A mixing head of up to 55 kg hangs from a rope, and the operator steers it by hand. A yoke joins it to the rope: a cross arm on top and one of these pieces down each side.

Datum: the head's nozzle axis, in the plane of the rope.
- The head's side face is 92 mm from the datum. It has two M8 threads, 14 mm above and 14 mm below the axis, in a block 44 mm wide and 56 mm high.
- The cross arm's underside lies 300 mm above the axis. The arm is 40 mm wide and ends 100 mm from the datum.
- Steel pipes on the head reach out to 85 mm from the datum, at heights up to 160 mm.
- The nozzle has to hang level, so the joint with the head must not turn.
- The operator pulls with up to 100 N.

Yearly need: 12.

A straight flat bar fits between these neighbours: S355, 40 x 8 mm, sawn to 335 mm, with two 9 mm holes.

The 8 mm thickness fills the space between the head's face at 92 mm and the arm's end at 100 mm. The bar's inner face then passes the pipes with 7 mm to spare. Its width matches the arm, and its top end butts against the arm's underside for welding.

The bar runs from there to 35 mm below the nozzle axis, 21 mm past the lower screw. Two screws, 28 mm apart, keep the head from turning in the yoke.

Strength is no issue. Even if one side carried all 55 kg, 540 N on the 31 x 8 mm left beside a hole is 2 MPa. The operator's 100 N at 300 mm, along the bar's 40 mm width, adds about 14 MPa. Sideways, across the 8 mm thickness, the same pull on one bar alone adds about 70 MPa, a fifth of the steel's 355 MPa yield strength.

CAD program (CadQuery, mm):

```python
"""Head strap. The origin is level with the nozzle axis, in the middle of the bar's thickness, 96 mm to the side of the datum."""

import cadquery as cq

YOKE_Z = 300
YOKE_SCREWS = (-14, 14)
HEAD_STRAP = (40, 8, 335)

strap = (
    cq.Workplane("XY", origin=(0, 0, YOKE_Z - HEAD_STRAP[2]))
    .box(*HEAD_STRAP, centered=(True, True, False))
)
holes = (
    cq.Workplane("XZ")
    .pushPoints([(0, z) for z in YOKE_SCREWS])
    .circle(9 / 2)
    .extrude(HEAD_STRAP[1], both=True)
)

result = strap.cut(holes)
```
